The deck of a vibrating feeder table, on which a glued rubber lining carries small parts over a lit window. It shakes at 45.5 Hz with 6.2 g level and 1.7 g upright. One per machine, 60 a year.

Datum: the table's middle, x along it.

- Surrounding wall: 796 x 398 mm inside, corner radius 68.
- Ribs below, threaded M5: at x = ±230 and ±350, y = ±76; and at x = ±162, y = 0 and ±150.
- Lift springs below, M6: x = ±223, y = ±100 and ±144.
- Window, centred at (0, 105): a pane with a ledge of 275 x 163. Light bezel, foam and ledge stack 8 mm high between the deck's two faces.
- Pane frame on top: M3 at (±75, 105 ±85.5) and (±141.5, 105 ±40).
- Backlight below: M4 at (±141.5, 105 ±60).
- An M6 earth screw below, at (376, 0).
- Nothing may stand up under the lining.

The window's stack sets the thickness at 8 mm. Aluminium suits that: the plate weighs about 5.7 kg, and steel of the same mass would be under 3 mm thick and bend some eight times as easily.

Laser cutting gives the outline, 795 x 397 mm with 67.5 mm corners, so half a millimetre stays free along the straight walls. The opening is 276 x 164, half a millimetre round the pane's ledge.

All screws from above are countersunk, fourteen M5 for the ribs and eight M6 for the springs, so the lining lies flat. The eight M3, four M4 and one M6 holes are tapped straight into the plate; 8 mm is depth enough, and no nuts can shake loose.

The weak place is the strip between opening and far edge, 11.5 mm wide, with only 2 mm between the M3 threads and the opening. The screwed frame bridges it. The M4 threads at the opening's ends leave even less, 1.5 mm, but have the full plate behind them.

The model, in CadQuery:

```python
"""Tray plate."""

import cadquery as cq

SHEET = 2
CUT_PLAY = 0.5
TABLE_L, TABLE_W, TABLE_R = 800, 402, 70
SIDE_SCREW_X = 162
BAND_END_Y = 76
WINDOW, WINDOW_BORDER = (298, 186), 15
TRAY_T = 8
PANE_LEDGE = 3.5
WINDOW_Y = TABLE_W / 2 - SHEET - 1 - WINDOW[1] / 2
LEAF = (106, 1.5)
CLAMP = (36, 8)
CLAMP_HOLES = 22
TRAY_PACK_Y = 122
LIFT_X = 258
CLEARANCE = {5: 5.5, 6: 6.6}


def corners(x, y, at=(0, 0)):
    return [(at[0] + i * x, at[1] + k * y) for i, k in ((-1, -1), (1, -1), (1, 1), (-1, 1))]


def flush(thread):
    """Hole, head and angle of a countersink for ISO 10642."""
    return CLEARANCE[thread], round(2.24 * thread + 0.2, 1), 90


CLAMP_Z = (LEAF[0] - CLAMP[0]) / 2
CLAMP_SPOTS = [(0, -CLAMP_HOLES), (0, CLAMP_HOLES)]


def lift_spots(end):
    """The leaves' outer ends, on the posts (1), their middles (0), or their inner ends, under the tray (-1)."""
    return corners(LIFT_X + end * CLAMP_Z, TRAY_PACK_Y)


def lift_screws(end):
    return [(x + u, y + v) for x, y in lift_spots(end) for u, v in CLAMP_SPOTS]


TRAY_HALF = (TABLE_L / 2 - SHEET, TABLE_W / 2 - SHEET)
LONG_RIB_SCREWS = (-350, -230, 230, 350)
CROSS_RIB_SCREWS = (-150, 0, 150)
TRAY_EARTH = (376, 0)
PANE = (WINDOW[0] - 2 * WINDOW_BORDER, WINDOW[1] - 2 * WINDOW_BORDER)
WINDOW_AT = (0, WINDOW_Y)
FRAME_SCREWS = [
    *corners(75, (WINDOW[1] - WINDOW_BORDER) / 2, WINDOW_AT),
    *corners((WINDOW[0] - WINDOW_BORDER) / 2, 40, WINDOW_AT),
]
LAMP_SCREWS = corners((WINDOW[0] - WINDOW_BORDER) / 2, 60, WINDOW_AT)

opening = [size + 2 * (PANE_LEDGE + CUT_PLAY) for size in PANE]
ribs = [(x, side * BAND_END_Y) for x in LONG_RIB_SCREWS for side in (-1, 1)]
ribs += [(side * SIDE_SCREW_X, y) for y in CROSS_RIB_SCREWS for side in (-1, 1)]

# A flat piece on z = 0
plate = (
    cq.Workplane("XY")
    .rect(2 * (TRAY_HALF[0] - CUT_PLAY), 2 * (TRAY_HALF[1] - CUT_PLAY))
    .extrude(TRAY_T)
    .edges("|Z")
    .fillet(TABLE_R - SHEET - CUT_PLAY)
    .faces(">Z")
    .workplane(origin=(0, 0, 0))
    .pushPoints([WINDOW_AT])
    .rect(*opening)
    .cutThruAll()
)

# The holes that are drilled after cutting
result = (
    plate.faces(">Z")
    .workplane(origin=(0, 0, 0))
    .pushPoints(ribs)
    .cskHole(*flush(5))
    .pushPoints(FRAME_SCREWS)
    .hole(3)
    .pushPoints(LAMP_SCREWS)
    .hole(4)
    .pushPoints(lift_screws(-1))
    .cskHole(*flush(6))
    .pushPoints([TRAY_EARTH])
    .hole(6)
)
```
